This plate closes the rear of a robot's base and carries its electrical connections. Cables are plugged and unplugged by hand; dust and spatter must stay out (IP54). 500 a year.

Positions are x from the centre line and z from the base's underside, in mm:
- Base opening: x ±86, z 30 to 149, sealed by a flat gasket. Six M5 screws at x −78, 0 and 78, z 21 and 158.
- The base's face is just over 190 wide near its top and ends at z 169.
- Two sockets, centred at x −42, z 62 and 116. Each has a 57 × 33 body passing through and four M4 screws on 83 × 32.
- Battery hatch, centred at x 48, z 90. Its contents, 53 wide and 86 high, pass through. Six M4 screws at ±33 across and 0, ±51 in height.
- An M5 earth terminal on the inside, near the sockets.

The sockets and the hatch screw on from outside, and nobody can hold a nut behind the plate, so the plate must hold threads. That sets its thickness: 5 mm of S235 gives an M4 thread seven turns. It also keeps the plate flat on its gasket over the 137 mm between the two rows of M5 screws.

The outline is 190 × 153 mm with 8 mm corners. It overlaps the opening by 9 mm at the sides and 17 mm above and below, where the screws are.

The socket windows are 60 × 35 mm and the hatch window 55 × 92, so the bodies pass with 1 to 3 mm to spare each side. The earth thread sits at z 89, midway between the sockets.

Outline, windows and clearance holes are laser cut. The threads are drilled and tapped in a jig.

The part in FreeCAD (millimetres):

```python
"""Connector plate."""

import FreeCAD as App
import Part
from FreeCAD import Vector

CLEARANCE = {3: 3.4, 4: 4.5, 5: 5.5, 6: 6.6, 8: 9, 10: 11, 16: 18}


def corners(half_a, half_b):
    return [(a * half_a, b * half_b) for a, b in ((1, 1), (-1, 1), (-1, -1), (1, -1))]


def panel(a0, a1, b0, b1, radius):
    """A rectangle with round corners, as thick as the plate."""
    box = Part.makeBox(a1 - a0, PLATE_THICKNESS, b1 - b0, Vector(a0, 0, b0))
    return box.makeFillet(radius, [e for e in box.Edges if e.BoundBox.YLength > PLATE_THICKNESS / 2])


def holes(points, d, depth):
    """Through holes of one size (d is the thread where they are tapped)."""
    return [Part.makeCylinder(d / 2, depth, Vector(x, 0, z), Vector(0, 1, 0)) for x, z in points]


def tapped(points, thread, depth):
    return holes(points, thread, depth)


def passing(points, thread, depth):
    return holes(points, CLEARANCE[thread], depth)


PLATE_SCREWS = [(x, z) for z in (21, 158) for x in (-78, 0, 78)]
PLATE_THICKNESS = 5
PLATE_OUTLINE = panel(-95, 95, 13, 166, 8)
SOCKETS = [(-42, 62), (-42, 116)]
SOCKET_HOLES, SOCKET_WINDOW = corners(41.5, 16), (30, 17.5)  # heavy-duty bulkhead housing, size 10B
HATCH_AT, HATCH_WINDOW, HATCH_HOLES = (48, 90), (27.5, 46), [(x, z) for x in (33, -33) for z in (51, 0, -51)]


def around(points, *centres):
    return [(x + a, y + b) for x, y in centres for a, b in points]


def window(half, at, radius=3):
    return panel(at[0] - half[0], at[0] + half[0], at[1] - half[1], at[1] + half[1], radius)


PLATE_WINDOWS = [window(HATCH_WINDOW, HATCH_AT), *(window(SOCKET_WINDOW, at) for at in SOCKETS)]
# plate screws
PLATE_PASSING = passing(PLATE_SCREWS, 5, PLATE_THICKNESS)
# socket and hatch screws
PLATE_TAPPED = tapped(around(SOCKET_HOLES, *SOCKETS) + around(HATCH_HOLES, HATCH_AT), 4, PLATE_THICKNESS)
# earth stud
PLATE_EARTH = tapped([(-42, 89)], 5, PLATE_THICKNESS)

plate = PLATE_OUTLINE
for cutter in PLATE_WINDOWS + PLATE_PASSING + PLATE_TAPPED + PLATE_EARTH:
    plate = plate.cut(cutter)

result = plate
Part.show(result)
```
